- The pivot of a latch lever in a plastic frame.
- Measured along the axis from the product's underside, 0.15 below the frame (mm): counterbore 4.8 across, up to 2; lower seat, 2 to 6.3; lever hub, 6.4 to 23.1; upper seat, 23.3 to 26.7, open at the top. Nothing may stand out at either end.
- Bores: 3.05 in the frame, 3.2 in the lever.
- It is pushed in from below by hand tool, through both seats, and must stay put for the life of the product.
- Load: 240 N across the axis, from the hub; the lever turns 50 degrees.
- Dry indoor air. One per product, 100,000 a year.

At 240 N a 3 mm steel shank in double shear sees 240 / (2 × 7.07) = 17 MPa, but bending counts for far more. The middles of the two seats are 20.9 mm apart. With the whole load midway, the moment is 240 × 20.9 / 4 = 1250 N·mm, and over a section modulus of 2.65 mm³ that makes 470 MPa. Soft wire could yield at that, so the pin is hardened and tempered to class 8.8, which yields at 640 MPa. With that, strength isn't the difficulty. Holding it in plastic without splitting the frame is.

I press only a short length. The shank is 3.0 mm and slides through both bores. A knurl 3 mm long under the head measures 3.25 over its crests, 0.2 more than the bore, and bites into the lower seat alone. The upper seat and the lever stay free.

The shank is 24.7 mm long, so its end comes flush with the top of the frame. The head, 4.6 across and 0.9 high, stops on the floor of the counterbore and stays inside the frame. A small chamfer at the tip helps it find the second seat.

The pin is cold headed from 23MnB4 wire, then knurled, hardened and tempered to class 8.8, and zinc plated. The head is only about 1.5 shank diameters across, which is easy to upset.

The part in CadQuery (millimetres):

```python
"""Lever pin, drawn upside down: z = 0 is the counterbore's floor, 2 above the product's underside, and in the product the shank points up."""

import cadquery as cq

PLAY = 0.2
LEVER_PIN = (3, 24.7)
PIN_HEAD = (0.8, 0.9)
PIN_CHAMFER = 0.25
KNURL = (0.25, 3)


def pin_profile(d, length):
    """Half a pin's section as (r, z). The head stands on z = 0, the shank points down."""
    r, knurl, head, top = d / 2, (d + KNURL[0]) / 2, d / 2 + PIN_HEAD[0], PIN_HEAD[1]
    return [(0, -length), (r - PIN_CHAMFER, -length), (r, PIN_CHAMFER - length), (r, -KNURL[1] - PLAY), (knurl, -KNURL[1]), (knurl, 0),
            (head, 0), (head, top - PIN_CHAMFER), (head - PIN_CHAMFER, top), (0, top)]


def pin(d, length):
    # the knurl is drawn plain, at its crests
    return (
        cq.Workplane("XZ")
        .polyline(pin_profile(d, length))
        .close()
        .revolve(360, (0, 0, 0), (0, 1, 0))
    )


result = pin(*LEVER_PIN)
```
